Design the top of a lifter's control box. The whole lifter also hangs through it.

Datum: the column's axis and the box's top face; x to the right, y to the rear. The column, 40 mm square, ends under the lid. A threaded nut stands on top, with a 44 mm flange and a 26 mm spigot reaching 2 mm down. It brings in up to 706 N, and 12 N m when the lifter hangs askew. A stop finger stands on top at y 22 to 27, and a regulator's tab hangs below at x -45, y -86.

Three M14 bulkhead fittings pass at x -45, 0 and 45, y -70. The 1.5 mm walls measure 136 mm across outside, from y -91 to 85. M4 screws enter them 13 mm down: left at y -70, -53 and 62, right at -70 and -53, rear at x ±52. Wet wiping; 40 a year.

The lid is laser cut from 2 mm stainless 304 and folded, since 40 a year pays for no press tool.

The pull hardly bends the sheet. The nut's flange has a radius of 22 mm and the column's walls lie 18 to 20 mm out, so along the flats the load goes straight down from one weld to the other. The hole for the spigot is 26.2 mm.

The plate is 133 mm wide, which just fits between the walls. Flanges 20 mm high at both sides and at the rear take the wall screws. The front has none, so the fittings near it stay within reach. The flanges stop short of the rear corners, so that they fold without tearing. But this leaves the top open at all four corners, 6 x 6 mm at the rear and 6 x 3 mm at the front, and wet wiping would let water into the box. So all four are filled with neutral silicone once the walls are on, flush with the top and 8 mm deep: the rounded bends leave a groove 4 mm deep along the walls, which leads water to the corners. A thin bead also covers the 0.2 mm gap along the front wall, where no flange lies behind. The silicone cures for two days before the first wet wipe, and is renewed whenever the walls have been off. It goes on the closed box, so the model shows the lid without it.

A 2 mm sheet holds too little M4 thread, so each screw gets a press nut in a 5.4 mm hole. The fittings pass through 14.5 mm holes.

The model, in CadQuery:

```python
"""Lid."""

import math
import cadquery as cq

SIDES = (-1, 1)
CLINCH_HOLE = {"M4": 5.4, "M5": 6.4}
WELD_PLAY = 0.2
BOX_W = 136
BOX_FRONT = -91
BOX_BACK = 85
SKIN_T, TRAY_T, BEND_R = 1.5, 2, 2
TRAY_W, TRAY_FRONT, TRAY_BACK = BOX_W - 2 * SKIN_T, BOX_FRONT + SKIN_T + 0.2, BOX_BACK - SKIN_T
FLANGE_H, FLANGE_HOLE, FLANGE_SETBACK = 20, 13, 6  # silicone fills the corners that the setback leaves open, once the walls are on
TRAY_SIDE_FLANGE, TRAY_REAR_FLANGE = (TRAY_FRONT + FLANGE_SETBACK / 2, TRAY_BACK - FLANGE_SETBACK), TRAY_W - 2 * FLANGE_SETBACK
SIDE_SCREW_Y = ((-70, -53, 62), (-70, -53))
REAR_SCREW_X = 52
SIDE_SCREWS = [(s, y) for s, row in zip(SIDES, SIDE_SCREW_Y) for y in row]
BULKHEAD_X = (-45, 0, 45)
BULKHEAD_Y = -70
BULKHEAD_HOLE = 14.5
COLUMN_NUT_D = 26
LID_HOLES = [(0, 0, COLUMN_NUT_D + WELD_PLAY), *((x, BULKHEAD_Y, BULKHEAD_HOLE) for x in BULKHEAD_X)]


def channel_section(plane, width, height, t):
    """A sheet folded to a U: its outside stands on the plane's x axis."""
    w, r = width / 2, BEND_R + t
    return (
        plane.moveTo(-w, height)
        .lineTo(-w, r)
        .tangentArcPoint((r, -r))
        .lineTo(w - r, 0)
        .tangentArcPoint((r, r))
        .lineTo(w, height)
        .lineTo(w - t, height)
        .lineTo(w - t, r)
        .tangentArcPoint((-BEND_R, -BEND_R))
        .lineTo(-w + r, t)
        .tangentArcPoint((-BEND_R, BEND_R))
        .lineTo(-w + t, height)
        .close()
    )


def flange_section(plane, height, t):
    """One bend and its flange: the heel is at the plane's origin, the sheet lies toward -x, the flange rises along y."""
    r, c = BEND_R + t, math.sqrt(0.5)
    return (
        plane.moveTo(-r, 0)
        .threePointArc((-r + r * c, r - r * c), (0, r))
        .lineTo(0, height)
        .lineTo(-t, height)
        .lineTo(-t, r)
        .threePointArc((-r + BEND_R * c, r - BEND_R * c), (-r, t))
        .close()
    )


LID_SCREWS = [(-s, y) for s, y in SIDE_SCREWS]  # the lid lies upside down

(front, back), inner = TRAY_SIDE_FLANGE, TRAY_REAR_FLANGE
floor_l = TRAY_BACK - BEND_R - TRAY_T - TRAY_FRONT

sheet = channel_section(cq.Workplane("XZ", origin=(0, back, 0)), TRAY_W, FLANGE_H, TRAY_T).extrude(back - front)
sheet = sheet.union(
    cq.Workplane("XY", origin=(0, TRAY_FRONT, 0)).box(inner, floor_l, TRAY_T, centered=(True, False, False))
)
sheet = sheet.union(
    flange_section(cq.Workplane("YZ", origin=(0, TRAY_BACK, 0)), FLANGE_H, TRAY_T).extrude(inner / 2, both=True)
)

for x, y, d in LID_HOLES:
    sheet = sheet.cut(cq.Workplane("XY").center(x, y).circle(d / 2).extrude(TRAY_T))
for s, y in LID_SCREWS:
    sheet = sheet.cut(
        cq.Workplane("YZ", origin=(s * TRAY_W / 2, y, FLANGE_HOLE))
        .circle(CLINCH_HOLE["M4"] / 2)
        .extrude(-s * TRAY_T)
    )
sheet = sheet.cut(
    cq.Workplane("XZ", origin=(0, TRAY_BACK, 0))
    .pushPoints([(s * REAR_SCREW_X, FLANGE_HOLE) for s in SIDES])
    .circle(CLINCH_HOLE["M4"] / 2)
    .extrude(TRAY_T)
)

result = sheet
```
